The connector between the knee of an artificial leg and its socket lets a fitter align the two. It stands on the knee's flat aluminium top, the datum, and one M8 bolt of class 12.9 with a 13 mm head pulls it down with 27 kN. The bolt slides by 10 mm in a slot 8.6 mm wide; the slot's upper 2.3 mm run on behind the bolt at the same width, to a round end 13.7 mm behind the bolt's rearmost place. The flat top ends 14 mm ahead of the bolt's foremost place. Before tightening, the connector must turn by 10 degrees each way and no more. On it sits a standard receiver: a cup of 20 mm radius about a point 9.8 mm below the datum, and four M8 set screws that press on faces 17 mm across at the top, undercut by 14 degrees. The joint has to carry 155 N m, in sweat and rain, and 250 are made a year.

The receiver fixes the dome and the four faces. What remains open is how the piece stands on the knee.

I turn it from stainless steel 420, mill the faces and the underside round the peg, and harden it, since set screws dent soft steel. The bolt also squeezes the neck: 27 kN on the 84 mm² left round its 8.3 mm hole make 320 MPa.

The base is 34 mm across and hollowed by 0.3 mm over the inner 24 mm, so it bears on its rim. A rim resists tipping better than a full face: 27 kN × 6.4 mm keeps it shut to about 170 N m where the whole rim bears. Slid 7 mm forward from its rearmost place, it loses 8.6 mm of the rim's back to the slot. The 412 mm² that still bear have their centre 1.5 mm ahead of the bolt, and the lever falls to 4.7 mm: the front edge begins to lift at about 126 N m. Fully forward, 3 mm of the rim's front overhang the flat top, and the back edge lifts first, at about 139 N m. So the joint doesn't stay shut at the 155 asked for. It is far from tipping over, but each lift works the bolt, so 155 N m is to be tested at those 7 mm, the worst place, over and over.

A 5.8 mm peg, 2 mm high and 8.1 mm behind the bolt, reaches into the slot. It has 1.4 mm of room to each side, which is 10 degrees at that distance. A 5 mm peg would have to stand 10.4 mm behind the bolt, and in the last 0.8 mm of the slide backward it would meet the slot's round end early, at the worst at 8.7 degrees. The thicker one stays clear of that end, and leaves 1 mm between itself and the rim for the cutter. The bolt's head is sunk by 1 mm.

The model, in build123d:

```python
"""Top pyramid."""

import math
from typing import NamedTuple
from build123d import *

TOP_TURN = 10
LEAD = 0.3
DRILL_POINT = 140
DOME_R, DOME_D, DOME_RIM = 20, 34, 0.7
PYRAMID_W, PYRAMID_D, PYRAMID_H, UNDERCUT = 17, 20, 10.5, 14
DOME_CENTRE = DOME_RIM - math.sqrt(DOME_R**2 - (DOME_D / 2) ** 2)
PYRAMID_NECK = DOME_CENTRE + math.sqrt(DOME_R**2 - (PYRAMID_D / 2) ** 2)
PYRAMID_TOP = PYRAMID_NECK + PYRAMID_H
TOP_BOLT, TOP_BOLT_SINK = (8, 30), 1
BASE_HOLLOW, PEG_D, PEG_H, SLOT_R = (24, 0.3), 5.8, 2, 4.3  # the piece bears on its rim, and a peg in the knee's slot ends its turn; a 5 mm peg would meet the slot's round end
UP = (0, 0, 1)
DOWN = (0, 0, -1)


def belt(circles, plane=Plane.XY):
    """The outline that runs counterclockwise round circles (x, y, r): a negative r is a hollow, none a sharp corner."""
    circles = [(Vector(c[0], c[1]), c[2] if len(c) > 2 else 0) for c in circles]
    runs = []
    for (a, ra), (b, rb) in zip(circles, circles[1:] + circles[:1]):
        heading = math.atan2((b - a).Y, (b - a).X) + math.asin(max(-1, min(1, (ra - rb) / (b - a).length)))
        right = Vector(math.sin(heading), -math.cos(heading))
        runs.append((a + right * ra, b + right * rb, Vector(-right.Y, right.X)))
    edges = []
    for (start, end, way), following in zip(runs, runs[1:] + runs[:1]):
        if (end - start).length > 1e-4:
            edges.append(Edge.make_line(start, end))
        if (following[0] - end).length > 1e-4:
            edges.append(Edge.make_tangent_arc(end, way, following[0]))
    return plane * Face(Wire(edges))


def half_section(points):
    """Half a section through (radius, height) points; a third number is the radius of the arc that ends there."""
    points = [(0, points[0][1]), *points, (0, points[-1][1])]
    edges = []
    for a, b in zip(points, points[1:] + points[:1]):
        p, q = Vector(a[0], 0, a[1]), Vector(b[0], 0, b[1])
        if len(b) > 2:
            sag = math.copysign(abs(b[2]) - math.sqrt(b[2] ** 2 - (q - p).length ** 2 / 4), b[2])
            edges.append(Edge.make_three_point_arc(p, (p + q) / 2 + Vector((q - p).Z, 0, -(q - p).X).normalized() * sag, q))
        elif (q - p).length > 1e-6:
            edges.append(Edge.make_line(p, q))
    return Face(Wire(edges))


class Hole(NamedTuple):
    """One cut from the mouth `at`: drill, flat (bottom), ream, bore, tap, sink (90 degrees) or cone (a seal's lead-in)."""
    kind: str
    at: tuple
    along: tuple
    d: float
    depth: float
    pitch: float = 0


class Turned(NamedTuple):
    """Outline from bottom to top, holes on the axis, a bored recess from one end, inner grooves (d, from, to) and outer threads (d, pitch, from, to)."""
    outside: list
    holes: list = []
    recess: list = []
    grooves: list = []
    threads: list = []


def sunk(at, along, d, lead=LEAD):
    return [Hole("sink", at, along, d + 2 * lead, d / 2 + lead)] if lead else []


def drilled(at, along, d, depth, lead=0, kind="drill"):
    return [Hole(kind, at, along, d, depth), *sunk(at, along, d, lead)]


def drill(holes):
    """Cuts holes into the piece that is being built."""
    for hole in holes:
        r = hole.d / 2
        point = r / math.tan(math.radians(DRILL_POINT / 2)) if hole.kind == "drill" else 0
        outline = {"sink": [(r + 0.5, -0.5), (max(r - 5.5, 0), min(r, 5.5))], "cone": [(r, 0), (0, hole.depth)]}.get(hole.kind, [(r, 0), (r, hole.depth), (0, hole.depth + point)])
        add(Plane(hole.at, z_dir=hole.along).location * Solid.revolve(half_section(outline), 360, Axis.Z), mode=Mode.SUBTRACT)


def turn(shape):
    """Revolves a turned shape into the piece that is being built."""
    revolve(half_section(shape.outside), Axis.Z)
    if shape.recess:
        revolve(half_section(shape.recess), Axis.Z, mode=Mode.SUBTRACT)
    for d, z0, z1 in shape.grooves:
        revolve(half_section([(d / 2, z0), (d / 2, z1)]), Axis.Z, mode=Mode.SUBTRACT)
    drill(shape.holes)


def bar(d, z0, z1, low=LEAD, high=LEAD):
    """A length of one diameter with chamfered ends."""
    return [*([(d / 2 - low, z0)] if low else []), (d / 2, z0 + low), (d / 2, z1 - high), *([(d / 2 - high, z1)] if high else [])]


def rod_at(at, along, d, length):
    return Solid.make_cylinder(d / 2, length, Plane(at, z_dir=along))


def across(face, half=120):
    """A side outline drawn out to both sides."""
    return Solid.extrude(Pos(0, -half, 0) * face, Vector(0, 2 * half, 0))


DOME = [(DOME_D / 2, 0), (DOME_D / 2, DOME_RIM), (PYRAMID_D / 2, PYRAMID_NECK, DOME_R), *bar(PYRAMID_D, PYRAMID_NECK, PYRAMID_TOP, 0, 0.5)[1:]]
TOP_PYRAMID = Turned(DOME, drilled((0, 0, PYRAMID_TOP), DOWN, TOP_BOLT[0] + 0.3, PYRAMID_TOP + PEG_H + 1) + drilled((0, 0, PYRAMID_TOP), DOWN, 13.4, TOP_BOLT_SINK, kind="flat"))
PEG_X = (SLOT_R - PEG_D / 2) / math.sin(math.radians(TOP_TURN))
NECK_HALF = PYRAMID_W / 2 - PYRAMID_H * math.tan(math.radians(UNDERCUT))
SHARP_FLANK = [(NECK_HALF, PYRAMID_NECK), (DOME_D, PYRAMID_NECK), (DOME_D, PYRAMID_TOP), (PYRAMID_W / 2, PYRAMID_TOP)]


def pyramid_faces(flank):
    """Cuts the four undercut faces into the piece that is being built."""
    with PolarLocations(0, 4):
        add(across(belt(flank, Plane.XZ), DOME_D), mode=Mode.SUBTRACT)


with BuildPart() as pyramid:
    turn(TOP_PYRAMID)
    add(rod_at((0, 0, 0), UP, *BASE_HOLLOW), mode=Mode.SUBTRACT)
    add(rod_at((PEG_X, 0, -PEG_H), UP, PEG_D, PEG_H + 1))
    pyramid_faces(SHARP_FLANK)

result = pyramid.part
```
